- Fixed shaft on which a tape feeder's wheel and its swing lever turn. 3,000 a year.
- Housing: cast aluminium, with a boss 12.5 mm across and a reamed 5 mm hole through its 5.45 mm depth. The boss face is the datum.
- Stack outward from that face: wheel 2.3 thick, shim 0.2, lever 1.5. Wheel and lever have hardened, ground 8 mm bores.
- A washer 12.5 across and one M2.5 x 8 screw close the stack. Wheel and lever must come off for service while the shaft stays in the housing.
- Motion: the lever swings 15.5 degrees each way and the wheel steps 12 degrees, up to four times a second. Both must turn freely with little end play.
- Load: the lever's spring pulls with 27 N, and a jammed tape adds 34 N at the wheel in the same direction, 61 N together.
- Dry indoor air, light grease.

The shaft has to stay put while everything on it comes off, so it is pressed into the housing and tapped M2.5 for the retaining screw. The seat is 5.025 in the 5 mm hole. The larger journal forms a shoulder about 1.5 wide that lands on the boss and sets the depth. Beside the shoulder the seat has an undercut, 0.5 wide and 0.1 deep. Without it, grinding the seat leaves a radius of some 0.2 in the corner, which meets the sharp edge of the hole and can hold the shoulder off by as much, on top of the end play.

Wheel, shim and lever add up to 4.0. The journal is 4.1 long, so the washer clamps against the shaft's end and leaves 0.1 of end play. At 7.97 in 8 mm bores, it runs with 0.03 clearance.

The weakest section is the undercut, 4.8 across with a 2.5 thread through it. Even with all 61 N taken at the lever, 3.8 out from the undercut's inner end, the stress is 61 x 3.8/10.2 = 23 MPa. Wear decides the material instead: two hardened bores rub here at every pick. The shaft is turned from 16MnCr5, case-hardened 0.4 deep, then ground on seat and journal.

The model, in FreeCAD:

```python
"""Sprocket shaft. Stays in the body; wheel and swing lever come off it with one screw."""

import FreeCAD as App
import Part
from FreeCAD import Vector

T = 1.5  # levers and links
PLAY = 0.2
GROUND_TIGHT = 0.025
AXLE_D = 8
FAR = 3
LINK_Z = FAR
LEVER_Z = LINK_Z + T + PLAY
PAWL_Z = LEVER_Z + T + PLAY
RECESS = 14.2
SPROCKET_T = 0.8
END_PLAY = 0.1  # of the wheel on its shaft
UNDERCUT_W, UNDERCUT_DEPTH = 0.5, 0.1  # beside the shoulder, so that the ground corner clears the hole's edge
HUB_Z, AXLE_END_Z = PAWL_Z + T + SPROCKET_T + END_PLAY / 2, LEVER_Z - END_PLAY / 2


def spindle(z, *steps, bore):
    """A round piece from z upward; each step is (diameter, length), or (diameter, length, diameter at its end) for a cone."""
    bottom = z
    pieces = []
    for d, length, *end in steps:
        if end:
            pieces.append(Part.makeCone(d / 2, end[0] / 2, length, Vector(0, 0, z)))
        else:
            pieces.append(Part.makeCylinder(d / 2, length, Vector(0, 0, z)))
        z += length
    piece = pieces[0].multiFuse(pieces[1:])
    hole = Part.makeCylinder(bore / 2, z - bottom, Vector(0, 0, bottom))
    return piece.cut(hole).removeSplitter()


def spigot(d, length, tight):
    return (d - 0.3, 0.4, d + tight), (d + tight, length - 0.4)


result = spindle(HUB_Z - RECESS, *spigot(5, RECESS - HUB_Z - UNDERCUT_W, GROUND_TIGHT), (5 + GROUND_TIGHT - 2 * UNDERCUT_DEPTH, UNDERCUT_W),
                 (AXLE_D - 0.03, HUB_Z - AXLE_END_Z), bore=2.5)
Part.show(result)
```
